Inside a right-angle gearbox this shaft takes torque from a bevel gear and drives the sun of a planetary stage. Zero is the point where its axis crosses the motor's, plus is toward the planets.

The gear has a 14 mm bore and a 5 x 5 x 10 key centred at 21.5. With a 0.5 mm shim on each side it fills 15 to 28. Bearings: 12 x 32 x 10 from -34 to -24, and 25 x 47 x 12 from 28 to 40. The sun has a 7 mm ground shank from 34 to 47, then its own 12 teeth of module 0.7 and profile shift +0.3, ground to 8.6 mm across, from 47 to 52, to be driven by. From 48.8 on, an 18 mm bore turns round the shaft. At zero, the motor-side hub ends 12 mm from the axis.

It runs at 5,500 rpm, with peaks of 4.9 N m and 73 N of thrust. Make 300 a year.

Stress hardly matters here: beside the keyway the 4.9 N m gives about 19 MPa. Running true at 5,500 rpm does matter, so the bearing and gear seats are ground in one holding on a shaft turned from tempered 42CrMo4. The sun's bore opens at the other end, so it is ground in a second holding, trued to the bearing seats.

The gear sits between the two bearings and doesn't overhang. The shaft passes the crossing hub at 14 mm diameter, 5 mm clear. The gear's thrust goes through its shim straight into the large bearing. A 30 mm collar behind that bearing and a circlip groove at 15 hold bearing, shims and gear together on the shaft.

The sun's shank presses into a 7 mm bore, which centres it. Torque goes through twelve tooth gaps broached in the last 5 mm, so the sun needs no key, for which there is no room. A 9 mm groove behind the gaps takes the broach's chips. The nose is 16 mm across, which leaves 1 mm all round inside the turning 18 mm bore.

The part in build123d (millimetres):

```python
"""Bevel shaft."""

from collections import namedtuple
from math import acos, cos, degrees, hypot, pi, radians, sin, tan
from build123d import *

LEAD = 0.4  # lead-in on shaft ends, spigots and bores
SLIP = 0.03  # spigots and keyed hubs; it comes off the shaft
PRESS = 0.03
SEAT = 0.01  # k6 under a bearing's inner ring
PIN_GRIP = 0.02  # holes for dowels and seats for keys are so much under size
DRILL_POINT = tan(radians(20))  # height of a 140 degree point over its radius
Bearing = namedtuple("Bearing", "bore outside width")
B6005 = Bearing(25, 47, 12)
B6201 = Bearing(12, 32, 10)
Clip = namedtuple("Clip", "size groove thick slot rim")
CLIP_14 = Clip(14, 13.4, 1, 1.1, 2.1)
Key = namedtuple("Key", "width length sunk")
HUB_KEY = Key(5, 10, 3)
BEVEL_TEETH = 20
BEVEL_FRONT = 15.5
BEVEL_BACK = 27.5
BEVEL_BORE = 14
SHIM = 0.5
SEAT_SET_BACK = 0.2
BEVEL_LOCK = BEVEL_FRONT - SHIM
BEVEL_BEARING = BEVEL_BACK + SHIM
BEVEL_CLIP = BEVEL_BEARING + B6005.width
BEVEL_KEY, HALF_BEVEL = (BEVEL_FRONT + BEVEL_BACK) / 2, 180 / BEVEL_TEETH
FAR_BEARING = -34
MODULE, PRESSURE, BACKLASH = 0.7, 20, 0.04
Gear = namedtuple("Gear", "teeth shift")
Stage = namedtuple("Stage", "sun planet radius pin pin_length needle width washer carrier_d carrier_thick carrier_face cheek cheek_bore window")
FIRST = Stage(Gear(12, 0.3), Gear(36, -0.3), 16.8, 8, 20, 11, 10, 14, 48, 6, 64, 4, 18, 31)  # the ring gear round the planets has 84 teeth, so the stage's ratio is 1 + 84 / 12 = 8
SUN_SHANK, SUN_SHANK_LENGTH, SUN_START, SUN_ANGLE = 7, 18, 52, 180 / FIRST.sun.teeth
SUN_SPLINE_D, SUN_SPLINE_BORE, SUN_SPLINE_LENGTH, CHIP_ROOM_D, CHIP_ROOM = 8.6, 7.4, 5, 9, 2
Turned = namedtuple("Turned", "outer inner grooves", defaults=((), ()))
Groove = namedtuple("Groove", "d start width inside", defaults=(False,))


def polar(r, angle):
    return r * cos(radians(angle)), r * sin(radians(angle))


def contour(z, *steps, side=1, lead=LEAD):
    """(radius, z) along steps of (diameter, the z at which it ends), with a lead-in on every corner that stands out. side is -1 in a bore."""
    points = []
    for k, (d, end) in enumerate(steps):
        r = d / 2
        drops = [side * (r - steps[j][0] / 2) if 0 <= j < len(steps) else r for j in (k - 1, k + 1)]
        first, last = (min(lead, max(drop, 0) / 2) for drop in drops)
        points += [(r - side * first, z), (r, z + first)] if first else [(r, z)]
        points += [(r, end - last), (r - side * last, end)] if last else [(r, end)]
        z = end
    return points


def bore(z, *steps, lead=LEAD):
    return contour(z, *steps, side=-1, lead=lead)


def blind(d, mouth, floor):
    """A drilled hole on the axis, from its floor to a mouth that lies further along z."""
    return [(0, floor - d / 2 * DRILL_POINT), (d / 2, floor), (d / 2, mouth - LEAD), (d / 2 + LEAD, mouth)]


def clip_groove(clip, face, way):
    """The groove of a circlip that bears on face and lies to that side of it."""
    return Groove(clip.groove, min(face, face + way * clip.slot), clip.slot, clip.groove > clip.size)


def half_tooth(module, teeth, shift, play, r):
    """Half the angle that an involute tooth fills at radius r, in radians."""
    involute, alpha = lambda a: tan(a) - a, radians(PRESSURE)
    base = module * teeth / 2 * cos(alpha)
    return (pi / 2 + 2 * shift * tan(alpha) - play / module) / teeth + involute(alpha) - involute(acos(min(base / r, 1)))


def flanks(gear, root, tip, play):
    """Each tooth's rising and falling flank, as points; the first tooth lies on +x."""
    start = max(root / 2, MODULE * gear.teeth / 2 * cos(radians(PRESSURE)))
    radii = [root / 2] * (start > root / 2) + [start, (start + tip / 2) / 2, tip / 2]
    half = [degrees(half_tooth(MODULE, *gear, play, r)) for r in radii]
    return [[polar(r, 360 * k / gear.teeth + way * h) for r, h in zip(radii, half)][::-way] for k in range(gear.teeth) for way in (-1, 1)]


GEAR_SEAT = (BEVEL_BORE - SLIP, BEVEL_BEARING + SEAT_SET_BACK), (B6005.bore + SEAT, BEVEL_CLIP)
SUN_SPLINE_END, SUN_FLOOR = SUN_START - SUN_SPLINE_LENGTH, SUN_START - SUN_SHANK_LENGTH - 2
BEVEL_SHAFT = Turned(
    contour(FAR_BEARING, (B6201.bore + SEAT, FAR_BEARING + B6201.width), *GEAR_SEAT, (30, BEVEL_CLIP + 3), (16, SUN_START)),
    [*blind(SUN_SHANK, SUN_START, SUN_FLOOR)[:2], *bore(SUN_FLOOR, (SUN_SHANK, SUN_SPLINE_END - 1), (SUN_SPLINE_BORE, SUN_START))[2:]],
    [clip_groove(CLIP_14, BEVEL_LOCK, -1), Groove(CHIP_ROOM_D, SUN_SPLINE_END - CHIP_ROOM, CHIP_ROOM, True)])


def outline(points):
    """A face through (x, y) or (x, y, corner radius)."""
    with BuildSketch() as sketch:
        with BuildLine():
            Polyline([p[:2] for p in points], close=True)
        make_face()
        for x, y, r in (p for p in points if len(p) > 2 and p[2]):
            fillet(sketch.vertices().sort_by_distance((x, y, 0))[0], r)
    return sketch.sketch


def groove_section(groove):
    floor = groove.d / 2
    mouth = floor + (-2 if groove.inside else 2)
    return [(floor, groove.start), (mouth, groove.start), (mouth, groove.start + groove.width), (floor, groove.start + groove.width)]


def turned_section(piece):
    """The half section of a turned piece, with its grooves."""
    (_, start), (_, end) = piece.outer[0], piece.outer[-1]
    inner = list(piece.inner) or [(0, start), (0, end)]
    with BuildSketch() as sketch:
        add(outline(piece.outer + inner[::-1] + [(0, start)] * (inner[0][1] > start)))
        for groove in piece.grooves:
            add(outline(groove_section(groove)), mode=Mode.SUBTRACT)
    return Plane.XZ * sketch.sketch


def toothed(gear, root, tip, play):
    sides, edges = flanks(gear, root, tip, play), []
    for k, (points, following) in enumerate(zip(sides, sides[1:] + sides[:1])):
        if len(points) == 4:
            edges.append(Edge.make_line(*(points[2:] if k % 2 else points[:2])))
        edges.append(Edge.make_three_point_arc(*(points[:3] if k % 2 else points[-3:])))
        edges.append(Edge.make_three_point_arc(points[-1], polar(hypot(*points[-1]), 180 * k / gear.teeth), following[0]))
    with BuildSketch() as sketch:
        add(Face(Wire(edges)))
    return sketch.sketch


SUN_SPLINE_GAPS, SUN_SPLINE_TURN = (FIRST.sun, SUN_SPLINE_BORE - 0.2, SUN_SPLINE_D + PRESS, BACKLASH), SUN_ANGLE - HALF_BEVEL


def key_seat(key, d, z):
    """A keyway on the +x side of a shaft."""
    with BuildSketch(Plane((d / 2 - key.sunk, 0, z), x_dir=(0, 0, 1), z_dir=(1, 0, 0))) as seat:
        SlotOverall(key.length, key.width - PIN_GRIP)
    extrude(seat.sketch, key.width, mode=Mode.SUBTRACT)


with BuildPart() as part:
    revolve(turned_section(BEVEL_SHAFT), Axis.Z)
    extrude(Pos(0, 0, SUN_SPLINE_END) * Rot(0, 0, SUN_SPLINE_TURN) * toothed(*SUN_SPLINE_GAPS), SUN_SPLINE_LENGTH, dir=(0, 0, 1), mode=Mode.SUBTRACT)
    key_seat(HUB_KEY, BEVEL_BORE, BEVEL_KEY)

result = part.part
```
